An orchard sprayer's fan takes 2.5 kW at 2,370 rpm through one XPA wedge belt, from an engine pulley of 112 mm pitch diameter at 3,600 rpm. Design the pulley on the fan's shaft, which is 25 mm thick and ends 11 mm ahead of the belt's middle plane. Its 8 x 7 x 32 mm key is centred 29 mm behind that plane, and the shaft's bearing begins 51 mm behind it. Another belt passes above and below the shaft from 16 to 30 mm behind the plane and comes within 40 mm of the axis. The pulley must be held along the shaft; 200 are needed a year, and the bay is warm and damp.

The speeds ask for 112 x 3,600 / 2,370 = 170 mm pitch diameter, which is 176 mm outside. At this size the standard groove has an angle of 38 degrees.

The rim is only 22 mm wide, so it ends 5 mm short of the second belt. The key lies further back, and a boss 48 mm across reaches it between that belt's two runs, with 16 mm to spare. The boss ends 49 mm behind the groove's middle, 2 mm before the bearing. An M8 set screw near its end bears on the key and holds the pulley along the shaft.

The torque is 10 N m, or 810 N at the key. Over 24 x 3 mm that is 11 MPa, which 6061-T6 takes easily, and aluminium keeps the overhung weight low.

Groove and bore are turned in one chucking so that the belt runs true. The keyway is broached, and the pulley is anodised with its fits masked.

The part in build123d (millimetres):

```python
"""Fan pulley. Its boss reaches back to the bearing, between the two runs of the second belt."""

import math
from build123d import *

SIDES = (-1, 1)  # left, right
BELT_KEY = (8, 7, 32)
KEYWAYS = {8: (8.08, 3.3), 6: (6.06, 2.8)}
PUMP_BELT_X = 322
FAN_BELT_X = 345
FAN_PULLEYS = (59, 88)
BELT_W = 12.7
GROOVE_DEPTH = 13.8
GROOVE_ANGLES, SMALL_RIM_R = (34, 38), 62  # ISO 4183: the narrower groove up to a datum diameter of 118
FAN_SHAFT_D = 25


def block(x0, x1, y0, y1, z0, z1, r=0, axis=Axis.Z, mode=Mode.ADD):
    """A box between faces, its edges along axis rounded by r."""
    solid = Solid.make_box(abs(x1 - x0), abs(y1 - y0), abs(z1 - z0), Plane((min(x0, x1), min(y0, y1), min(z0, z1))))
    add(solid.fillet(r, solid.edges().filter_by(axis)) if r else solid, mode=mode)


def rod(start, end, d, mode=Mode.ADD):
    way = Vector(end) - Vector(start)
    add(Solid.make_cylinder(d / 2, way.length, Plane(start, z_dir=way)), mode=mode)


def bore(start, end, d):
    rod(start, end, d, Mode.SUBTRACT)


def revolved(profile, mode=Mode.ADD, start=0, angle=360):
    """A profile of (radius, z) turned about z."""
    revolve(Face(Wire.make_polygon([(*polar(r, start), z) for r, z in profile])), Axis.Z, angle, mode=mode)


def polar(r, degrees):
    return r * math.cos(math.radians(degrees)), r * math.sin(math.radians(degrees))


def hub_keyway(bore_d, z0, z1, key=BELT_KEY):
    width, depth = KEYWAYS[key[0]]
    block(0, bore_d / 2 + depth, -width / 2, width / 2, z0, z1, mode=Mode.SUBTRACT)


def flank_slope(r):
    return math.tan(math.radians(GROOVE_ANGLES[r > SMALL_RIM_R] / 2))


def groove(r, z):
    """An ISO 4183 groove for an SPA belt, in a rim of radius r."""
    floor = BELT_W / 2 - GROOVE_DEPTH * flank_slope(r)
    return [(r, z - BELT_W / 2), (r - GROOVE_DEPTH, z - floor), (r - GROOVE_DEPTH, z + floor), (r, z + BELT_W / 2)]


PULLEY_RIM, PULLEY_BOSS, BOSS_R, BELT_STEP = 11, 15, 24, FAN_BELT_X - PUMP_BELT_X
FAN_RIMS = FAN_PULLEYS[1:]
FAN_BOSS = BELT_STEP + PULLEY_BOSS


def pulley_length(rims, boss):
    return (len(rims) - 1) * BELT_STEP + PULLEY_RIM + boss


def set_screw_z(rims, boss=PULLEY_BOSS):
    """At the end of the boss or, where there is none, between the last two grooves."""
    return pulley_length(rims, boss) - PULLEY_BOSS / 2 if boss else (len(rims) - 1.5) * BELT_STEP


rims = FAN_RIMS
boss = FAN_BOSS
web = False

end, screw_z = pulley_length(rims, boss), set_screw_z(rims, boss)
with BuildPart() as pulley:
    outline = [(rims[0], -PULLEY_RIM)]
    for k, r in enumerate(rims):
        outline += groove(r, k * BELT_STEP) + [(r, k * BELT_STEP + PULLEY_RIM)] + [(n, k * BELT_STEP + PULLEY_RIM) for n in rims[k + 1:k + 2] if n != r]
    if boss:
        outline += [(BOSS_R, end - boss), (BOSS_R, end)]
    revolved([*outline, (FAN_SHAFT_D / 2, end), (FAN_SHAFT_D / 2, -PULLEY_RIM)])
    if web:
        for s in SIDES:
            revolved([(BOSS_R + 4, s * 4), (rims[0] - 20, s * 4), (rims[0] - 17, s * 12), (BOSS_R + 1, s * 12)], Mode.SUBTRACT)
        with PolarLocations(68, 5):
            Cylinder(28, 30, mode=Mode.SUBTRACT)
    hub_keyway(FAN_SHAFT_D, -PULLEY_RIM, end)
    bore((FAN_SHAFT_D / 2, 0, screw_z), (rims[-1], 0, screw_z), 8)

result = pulley.part
```
